In an adjustable pipette, a screw sets the volume and moves along its axis as it turns. This part passes on the turning, but not the lift, to the first drum of a counter. Heights are from the plate on which it stands.
- Screw neck: Ø6.4 with two flats 5.0 apart. Its top moves between heights 3.45 and 15.7; the flats reach down to the plate throughout.
- First drum: bore Ø9.82, height 0.1 to 7.1. It must follow by friction through a rubber ring of 8 mm bore and 1 mm section, centred at 2.5, and slip at about 40 to 60 N·mm (estimate) for calibration.
- Two further drums, bore Ø9.9, turn loosely on it up to height 21.3.
- Upper bearing: Ø9.9 hole, height 21.4 to 24.7. A fixed finger at 26.2 limits lift.
- Lost motion at most 0.01 µL; one turn is 1 µL.
- Steam at 121 °C; 20,000 a year.

At the lowest setting the screw's neck reaches only 3.45 mm above the plate, so the driving flats must sit at the very foot of the sleeve. They take up its lowest 4 mm, 5.06 mm apart. The 0.06 mm of play on the neck allows just under 2° of lost motion, about 0.005 µL. Above them the bore opens to 6.8 mm and more, and the neck rises through it freely.

The outside is 9.7 mm, which runs in all three drums and in the upper bearing. A groove 8.1 mm in diameter holds the rubber ring. In the first drum's bore that leaves (9.82 − 8.1) / 2 = 0.86 mm for a 1 mm section, a 14% squeeze, which makes the slip clutch.

Only 0.8 mm of wall remains under the groove, with the ring pressing on it all the time, also in steam. PEI stays stiff far above 121 °C, so the wall resists creeping inward on to the neck. It is injection moulded in a tool split lengthwise, which keeps the outside free of draft.

The model, in build123d:

```python
"""Counter sleeve. z = 0 is its foot, drawn 0.1 mm above the plate."""

from build123d import *

PLAY = 0.12  # on the diameter, round the screw's neck
NECK_D = 6.4
NECK_FLATS = 5
QUILL_D, QUILL_H, SLEEVE_KEY, KEY_PLAY = 9.7, 25.6, 4, 0.06  # the counter sleeve
SLIP_AT, SLIP_D, SLIP_W = 2.4, 8.1, 1.3  # its groove for the rubber ring, the slip clutch to the first drum
CLIP_GROOVE = 0.7
LOW = (Align.CENTER, Align.CENTER, Align.MIN)


def clip_groove(diameter, z, width=CLIP_GROOVE):
    with BuildSketch(Plane.XZ) as groove:
        with Locations((diameter / 2, z)):
            Rectangle(2, width, align=Align.MIN)
    return groove.sketch


with BuildPart() as part:
    Cylinder(QUILL_D / 2, QUILL_H, align=LOW)
    chamfer(edges().sort_by(Axis.Z)[0], 0.3)
    revolve(clip_groove(SLIP_D, SLIP_AT - SLIP_W / 2, SLIP_W), Axis.Z, mode=Mode.SUBTRACT)
    with Locations((0, 0, SLEEVE_KEY)):
        Cone(NECK_D / 2 + 0.2, NECK_D / 2 + 0.45, QUILL_H - SLEEVE_KEY, align=LOW, mode=Mode.SUBTRACT)
    with BuildSketch():  # slides on the flats of the screw's neck
        Circle((NECK_D + PLAY) / 2)
        Rectangle(QUILL_D, NECK_FLATS + KEY_PLAY, mode=Mode.INTERSECT)
    extrude(amount=SLEEVE_KEY, mode=Mode.SUBTRACT)
    Cone(NECK_D / 2 + 0.2, NECK_FLATS / 2 - 0.1, 0.5, align=LOW, mode=Mode.SUBTRACT)

result = part.part
```
